The yoke joins a tow tractor's steering handlebar to its upright shaft. Datum: the shaft's axis at the underside of its collar. The shaft, 25 mm across, runs 32 mm down from there. The handlebar is a 22 mm tube; its axis lies crosswise, 130 mm toward the rider and 42 mm below the datum.

A hardened stop pin, 10 × 40 mm, must stand upright 30 mm from the shaft's axis, toward the bar, with 20 mm showing above the datum. Fixed ribs pass 4 mm above the datum, so only the pin may rise into them. The controls on the bar begin 34 mm to each side of the middle.

A rider may hang on the bar with 500 N, or force it against the stop with 35 N m. Neither shaft nor bar may turn in the yoke. Hands touch it all day. 400 a year.

The bar lies lower than the shaft's end, so the yoke is an arm with a block that drops at its far end. Milling from 6061-T6 bar suits 400 a year: no mould, and the bores are cut true to each other.

The arm is 48 mm wide and 32 mm deep, the full length of shaft on offer. The block goes down to 58 mm and leaves 5 mm of metal under the bar. At 24 mm to each side it clears the controls by 10 mm.

A 5 mm cross pin locks the shaft and another the bar, so neither relies on friction. The stop pin is pressed into a hole 20 mm deep.

The weakest section is across the shaft's bore: 500 × 130 / 3,910 = 17 MPa. Size comes from the bores, not from strength. Tumbling takes off the sharp edges before powder coating. All bores and pin holes are plugged for the coating: at some 0.08 mm on each wall it would shut out shaft, bar and pins.

The model, in OpenSCAD:

```openscad
// Handle yoke.
//
// y runs from the shaft toward the bar, z up; z = 0 lies 34 above the underside of the shaft's collar.

$fn = 96;
eps = 0.01;

CUP_PRESS = 0.04;
LEAD_IN = 0.8;
HANDLE_SHAFT = 25;
HANDLE_STOP_R = 30;
HANDLE_STOP_D = 10;
HANDLE_STOP_DEPTH = 20;
YOKE_W = 48;
YOKE_H = 32;
YOKE_AT = -50;
BAR_AT = [130, -76];  // the yoke is cranked down, so that the grips pass under the console with over 50 of room for a gloved hand
HANDLEBAR = [22, 2, 340];

YOKE_Z = [YOKE_AT - YOKE_H / 2, YOKE_AT + YOKE_H / 2];
YOKE_BOSS_Z = BAR_AT[1] - YOKE_H / 2;
CROSS_PIN = 5;

module pad(w, h, r) {
    offset(r = r) square([w - 2 * r, h - 2 * r], center = true);
}

module boss_outline() {
    translate([0, BAR_AT[0]]) pad(YOKE_W, YOKE_W, 8);
}

module body() {
    translate([0, 0, YOKE_Z[0]])
        linear_extrude(YOKE_H)
            hull() {
                circle(d = YOKE_W);
                boss_outline();
            }
    translate([0, 0, YOKE_BOSS_Z])
        linear_extrude(YOKE_Z[1] - YOKE_BOSS_Z)
            boss_outline();
}

module shaft_bore() {
    translate([0, 0, YOKE_Z[0] - eps])
        cylinder(d = HANDLE_SHAFT, h = YOKE_H + 2 * eps);
    translate([0, 0, YOKE_Z[1] - LEAD_IN])
        cylinder(r1 = HANDLE_SHAFT / 2, r2 = HANDLE_SHAFT / 2 + LEAD_IN + eps, h = LEAD_IN + eps);
}

// A hole along x, through the full width.
module side_hole(y, z, d) {
    translate([0, y, z])
        rotate([0, 90, 0])
            cylinder(d = d, h = YOKE_W + 2 * eps, center = true);
}

difference() {
    body();
    shaft_bore();
    side_hole(BAR_AT[0], BAR_AT[1], HANDLEBAR[0]);
    side_hole(0, YOKE_AT, CROSS_PIN);
    translate([0, BAR_AT[0], BAR_AT[1]])
        rotate([90, 0, 0])
            cylinder(d = CROSS_PIN, h = YOKE_W + 2 * eps, center = true);
    translate([0, HANDLE_STOP_R, YOKE_Z[1] - HANDLE_STOP_DEPTH])
        cylinder(d = HANDLE_STOP_D - CUP_PRESS, h = HANDLE_STOP_DEPTH + eps);
}
```
